- Frame of a pencil head on a desktop printer; 60 a year, indoors, up to 50 °C.
- Datum: centre of underside; x right, y back, z up; mm.
- Carriage: cross-shaped, needs 25 wide channels along x and y. Its 4 mm pins run along y at x ±17.75, z 30. Its underside, z 5.8, squeezes four pads (12 × 20, centred 25 out) to 1.3 thick with 90 N.
- Front clamp, underneath, reaching x −39: pencil 7 to 7.5 at (−24.5, −21); M3 screws at (−14.5, −27) and (−14.5, −9), up to z 4; 3 mm dowel at (−16, −21.5), up to z 3. Rear clamp: same, turned 180°, pencil 7.5 to 8.
- Points, 56 below, stray 0.5 at most under 3 N.
- Sensor bracket: back face y −39.5, x 13 to 44; M3 × 12 screws at x 20.5 and 36.5, z 4.5, entering 10; tapered socket 6.4 × 5.4 × 1.45 between.
- Crash: 50 N at (46, −54.8, −55).

The carriage takes the middle, so the part is a plate with four 19.5 mm posts, and the pencils pass through two of them. Each clamp holds its pencil only near the plate, so the post's top 20 mm is a close guide, 7.6 mm in front and 8.2 mm at the rear. Below it the bore opens to 9 mm and the pencil runs free.

At 60 a year I print it in PETG, plate down. The wide pencil bores and the blind insert holes end in 45° roofs, so they need no support. Guides, pin holes and dowel holes are drilled, because they set the fit.

The pads' squeezed height puts the plate's top at 5.8 − 1.3 = 4.5 mm. A 1 mm deck beside them stops the carriage after another 0.3 mm. Sloped ears back the clamps out to x ±39.

The screws that hold the clamps enter heat-set inserts. The bracket's seat has slots for two nuts, and a tapered key that fits the bracket's socket.

CAD program (build123d, mm):

```python
"""Body."""

import math
from build123d import *

BED_EDGE = 0.4  # chamfer that takes up the spread of the first layer
LEAD_IN = 0.4
KEY_LONG, KEY_WIDE, KEY_HIGH = 6, 5, 1.25  # tapered key that locates the bracket
DRILL_POINT = 118
DOWEL_LONG = 6
DOWEL_HOLE_D = 3.1
DOWEL_X, DOWEL_Y = 8.5, -0.5  # from the pencil
M3_CLEAR = 3.4
TRAP_AF, TRAP_ROOM = 5.7, 3.3  # nut traps: across flats, and along the screw
INSERT_D, INSERT_LONG, INSERT_ROOM = 4, 4, 0.5  # its hole, which the knurl melts into; room past its end
FIXING_SCREW = 12
GUIDE_D, WIDE_GUIDE_D = 7.6, 8.2  # in the posts' tops, as second bearings
BODY, PLATE = 64, 4.5
DECK, DECK_INSET = 1, 2  # thickens the plate inside its rim, and is the carriage's hard stop
POST, POST_TOP = 19.5, 44
CHANNEL = BODY - 2 * POST  # takes the printer's carriage
PIN_MOUTH, PIN_SPAN, PIN_Z = 4.7, 35.5, 30
PIN_D = 4.1  # the carriage's two 4 mm pins go right through, 24.25 over its underside
EAR, EAR_EDGE, EAR_ROOT = 7, 10, 14.5  # stands out over a clamp; height at its edge and at the post
PENCIL_X, PENCIL_Y = -24.5, -21
GUIDE_LONG, GUIDE_FREE_D = 20, 9  # under the guide the pencil runs free
SEAT_OUT, SEAT_HIGH, SEAT_END = 7.5, 9, 44  # the bracket's seat
SEAT_WALL = 3.5  # in front of the seat's nuts
SEAT_Y = -BODY / 2 - SEAT_OUT
FIX_X, FIX_CORNER_Y, FIX_LUG_Y = 10, -6, 12  # two screws hold a block to the body
PAD_WIDE = 20
PAD_CORNER = 0.5
PAD_INSET = 1
PAD_LONG, PAD_ROOM = 12, 0.5  # a pad's length, and the room round it in the deck
PAD_OUT = BODY / 2 - PAD_INSET - PAD_LONG / 2
BRACKET_WIDE = 31
BRACKET_X = SEAT_END - BRACKET_WIDE / 2
BRACKET_SPAN, BRACKET_SCREW_Z = 16, SEAT_HIGH / 2
ON_END = (Align.CENTER, Align.CENTER, Align.MIN)


def key(play=0):
    """A key with 45 degree flanks on z = 0, or with play its socket."""
    with BuildPart(mode=Mode.PRIVATE) as wedge:
        with BuildSketch():
            Rectangle(KEY_LONG + 2 * play, KEY_WIDE + 2 * play)
        extrude(amount=KEY_HIGH + play, taper=45)
    return wedge.part


def nut_trap(run):
    """The room of a nut that stands on z = 0, and the way along +x by which it slides in."""
    with BuildPart(mode=Mode.PRIVATE) as trap:
        with BuildSketch():
            RegularPolygon(TRAP_AF / 2, 6, major_radius=False)
            Rectangle(run, TRAP_AF, align=(Align.MIN, Align.CENTER))
        extrude(amount=TRAP_ROOM)
    return trap.part


def funnel(long, wide):
    """The lead-in round the mouth of a slot that opens on z = 0."""
    with BuildPart(mode=Mode.PRIVATE) as flare:
        with BuildSketch():
            Rectangle(long + 2 * LEAD_IN, wide + 2 * LEAD_IN)
        extrude(amount=-LEAD_IN, taper=45)
    return flare.part


def dowel_hole():
    """A blind drilled hole that opens on z = 0 and takes half the dowel, whose end has its play in the drill's point."""
    r, deep = DOWEL_HOLE_D / 2, DOWEL_LONG / 2
    with BuildPart(mode=Mode.PRIVATE) as hole:
        with BuildSketch(Plane.XZ):
            Polygon((0, 0), (0, -deep - r / math.tan(math.radians(DRILL_POINT / 2))), (r, -deep), (r, -LEAD_IN),
                    (r + LEAD_IN, 0), align=None)
        revolve(axis=Axis.Z)
    return hole.part


def roofed_bore(d, deep, lead_in):
    """A bore that rises from z = 0, with a 45 degree roof that prints without support."""
    r = d / 2
    with BuildPart(mode=Mode.PRIVATE) as bore:
        with BuildSketch(Plane.XZ):
            Polygon((0, 0), (r + lead_in, 0), (r, lead_in), (r, deep), (0, deep + r), align=None)
        revolve(axis=Axis.Z)
    return bore.part


half, inner = BODY / 2, CHANNEL / 2
seat_face = Plane((BRACKET_X, SEAT_Y, BRACKET_SCREW_Z), x_dir=(1, 0, 0), z_dir=(0, -1, 0))
pencils = [Rot(Z=turn) * Pos(PENCIL_X, PENCIL_Y) for turn in (0, 180)]
with BuildPart() as body:
    # Plate, deck with the pads' bays, and posts
    Box(BODY, BODY, PLATE, align=ON_END)
    with BuildSketch(Plane.XY.offset(PLATE)):
        Rectangle(BODY - 2 * DECK_INSET, BODY - 2 * DECK_INSET)
        with PolarLocations(PAD_OUT, 4):
            RectangleRounded(PAD_LONG + 2 * PAD_ROOM, PAD_WIDE + 2 * PAD_ROOM, PAD_CORNER + PAD_ROOM, mode=Mode.SUBTRACT)
    extrude(amount=DECK)
    with GridLocations(BODY - POST, BODY - POST, 2, 2):
        Box(POST, POST, POST_TOP, align=ON_END)
    tops = body.edges().group_by(Axis.Z)[-1]
    chamfer([e for e in tops if min(abs(e.center().X), abs(e.center().Y)) < inner + LEAD_IN], LEAD_IN)  # leads the carriage in
    # An ear over each clamp
    with BuildSketch(Plane.XZ.offset(inner)):
        Polygon((-half, 0), (-half, EAR_ROOT), (-half - EAR, EAR_EDGE), (-half - EAR, 0), align=None)
    ear = extrude(amount=POST)
    add(ear.rotate(Axis.Z, 180))
    # Seat of the bracket, flared back to the plate
    with BuildSketch():
        Polygon((inner, SEAT_Y), (SEAT_END, SEAT_Y), (SEAT_END, -half), (half, -inner), (inner, -inner), align=None)
    extrude(amount=SEAT_HIGH)
    chamfer(body.faces().sort_by(Axis.Z)[0].edges(), BED_EDGE)
    with Locations(seat_face):
        add(key())
    # Pencil guides
    for pencil, d in zip(pencils, (GUIDE_D, WIDE_GUIDE_D)):
        with Locations(pencil * Pos(Z=POST_TOP)):
            CounterSinkHole(d / 2, d / 2 + LEAD_IN, POST_TOP, 90)
        with Locations(pencil):
            add(roofed_bore(GUIDE_FREE_D, POST_TOP - GUIDE_LONG, BED_EDGE), mode=Mode.SUBTRACT)
    # Pin holes, in line through the front and rear posts
    with Locations([Rot(Z=turn) * Pos(side * PIN_SPAN / 2, y, PIN_Z) * Rot(X=90)
                    for turn in (0, 180) for side in (-1, 1) for y in (-half, inner)]):
        CounterSinkHole(PIN_D / 2, PIN_MOUTH / 2, POST, 90)
    # Holes of each clamp's inserts, blind under the post and through beside it, and of its dowel
    for pencil in pencils:
        with Locations(pencil * Pos(FIX_X, FIX_CORNER_Y)):
            add(roofed_bore(INSERT_D, INSERT_LONG + INSERT_ROOM, BED_EDGE), mode=Mode.SUBTRACT)
        with Locations(pencil * Pos(FIX_X, FIX_LUG_Y)):
            add(roofed_bore(INSERT_D, PLATE + DECK, BED_EDGE), mode=Mode.SUBTRACT)
        with Locations(pencil * Pos(DOWEL_X, DOWEL_Y) * Rot(X=180)):
            add(dowel_hole(), mode=Mode.SUBTRACT)
    # Screw holes of the bracket; their nuts drop in from above
    for side in (-1, 1):
        screw = seat_face.location * Pos(X=side * BRACKET_SPAN / 2)
        with Locations(screw):
            CounterSinkHole(M3_CLEAR / 2, M3_CLEAR / 2 + LEAD_IN, FIXING_SCREW, 90)
        with Locations(screw * Pos(Z=-SEAT_WALL - TRAP_ROOM) * Rot(Z=90)):
            add(nut_trap(SEAT_HIGH), mode=Mode.SUBTRACT)
        with Locations((BRACKET_X + side * BRACKET_SPAN / 2, SEAT_Y + SEAT_WALL + TRAP_ROOM / 2, SEAT_HIGH)):
            add(funnel(TRAP_AF, TRAP_ROOM), mode=Mode.SUBTRACT)

result = body.part
```
